The bottom of a drone's cargo case, which hangs by its walls in flight.

Datum: centre of the underside, z up.

- Four plastic wall panels, 2.5 mm thick, have their inner faces at x = ±247.5 and y = ±192.5. Their lower edges are at z = 36, and 4 mm rivets hold them at z = 51: at x = ±61, ±130 and ±201 on the long sides, y = ±55 and ±146 on the short ones.
- Corner posts start at z = 70.
- Corner guards cover all four corners; inside they slope at 45 degrees along the lower edges, 33.5 mm in and up.
- Four lashing eyes at (±150, ±148), each with two M5 screws 38 mm apart along x.
- 30 kg spread over the floor, 662 N at full thrust.
- Any water must run out.
- We build 30 cases a year.

The floor carries the load and hands it to the walls, so it has to be tray and frame at once. I cut it from 5052 sheet, 1.5 mm thick, and bend a flap up on each side.

Each flap bends twice by 45 degrees. The slope follows the corner guards, and the upright part stands against the wall panel up to z = 69, just under the posts. The flaps stop 3 mm short of the corner bevels, so they never meet on the brake, and the guards close the corners.

The flat spans 318 mm between its long bends. Taken as a simple strip, 662 N bends it with 26 N m, which is about 170 MPa in line with the drain holes, against a yield of about 190. The short sides help as well, so this is the cautious figure.

The eyes sit 11 mm from the bend, where the sheet is stiffest. Three 4 mm holes drain the floor, two at x = ±200 and one at its centre, with gauze bonded over each. Under 30 kg the middle sags a few millimetres below the outer two, and with those alone a puddle that deep would stay there. The 170 MPa allows for all three holes.

CAD program (CadQuery, mm):

```python
"""Case floor."""

import math
import cadquery as cq

RIVET_HOLE = 4.1
CASE_X = 250
CASE_Y = 195
CASE_Z0 = 62
CASE_CHAMFER = 35
CASE_SHEET, CASE_BEND, CASE_NOTCH = 1.5, 2, 3
PANEL_T = 2.5
UPSTAND_Z = 131
RAIL_RIVET_Z, RAIL_RIVET_XS, RAIL_RIVET_YS, GUARD_RIVET_IN = 113, (-130, -61, 61, 130), (-55, 55), 49
EYE_AT = (150, 148)
EYE_SCREW = 19
WEEP_D = 4
CASE_DRAIN_X = 200  # two drains of that size near the floor's short sides, and a third at its centre, which sags under load; gauze is bonded over all three
CLEAR = {3: 3.4, 4: 4.5, 5: 5.5, 6: 6.6, 8: 8.5, 10: 10.5, 12: 12.5}


def corners(x, y):
    return [(i * x, j * y) for i in (1, -1) for j in (1, -1)]


def holes(d, depth, on, spots):
    """Pins that cut holes to depth on both sides of the plane on."""
    return cq.Workplane(on).pushPoints(spots).circle(d / 2).extrude(depth, both=True)


def prism(foot, half, low, c, skirt, across, r):
    """A block along y with its two lower corners cut off and the bends rounded."""
    return (
        cq.Workplane("XZ")
        .polyline([(-half, skirt), (-half, c), (-foot, low), (foot, low), (half, c), (half, skirt)])
        .close()
        .extrude(across, both=True)
        .edges("|Y")
        .edges("not >Z")
        .fillet(r)
    )


def bent(half, across, c, skirt):
    """A sheet along y, bent twice by 45 degrees at each side."""
    t = CASE_SHEET
    mitre = t * math.tan(math.radians(22.5))
    outside = prism(half - c, half, 0, c, skirt, across, CASE_BEND + t)
    inside = prism(half - c - mitre, half - t, t, c + mitre, skirt, across, CASE_BEND)
    return outside.cut(inside)


def pan(x, y, c, skirt):
    """Floor: the flat lies on z = 0, and four flaps bend twice by 45 degrees, up."""
    ends = bent(x, y - c - CASE_NOTCH, c, skirt)
    sides = bent(y, x - c - CASE_NOTCH, c, skirt).rotate((0, 0, 0), (0, 0, 1), 90)
    return ends.union(sides)


FRONT_RIVET_XS = (*RAIL_RIVET_XS, CASE_X - GUARD_RIVET_IN, GUARD_RIVET_IN - CASE_X)
END_RIVET_YS = (*RAIL_RIVET_YS, CASE_Y - GUARD_RIVET_IN, GUARD_RIVET_IN - CASE_Y)
TUB_X, TUB_Y, TUB_CHAMFER = CASE_X - PANEL_T, CASE_Y - PANEL_T, CASE_CHAMFER - 1.5
EYE_SCREWS = [(u + x, v) for u, v in corners(*EYE_AT) for x in (EYE_SCREW, -EYE_SCREW)]


def make_case_floor():
    rivet_z = RAIL_RIVET_Z - CASE_Z0
    return (
        pan(TUB_X, TUB_Y, TUB_CHAMFER, UPSTAND_Z - CASE_Z0)
        .cut(holes(CLEAR[5], 2 * CASE_SHEET, "XY", EYE_SCREWS))
        .cut(holes(WEEP_D, 2 * CASE_SHEET, "XY", [(0, 0), (CASE_DRAIN_X, 0), (-CASE_DRAIN_X, 0)]))
        .cut(holes(RIVET_HOLE, CASE_Y, "XZ", [(x, rivet_z) for x in FRONT_RIVET_XS]))
        .cut(holes(RIVET_HOLE, CASE_X, "YZ", [(y, rivet_z) for y in END_RIVET_YS]))
    )


result = make_case_floor()
```
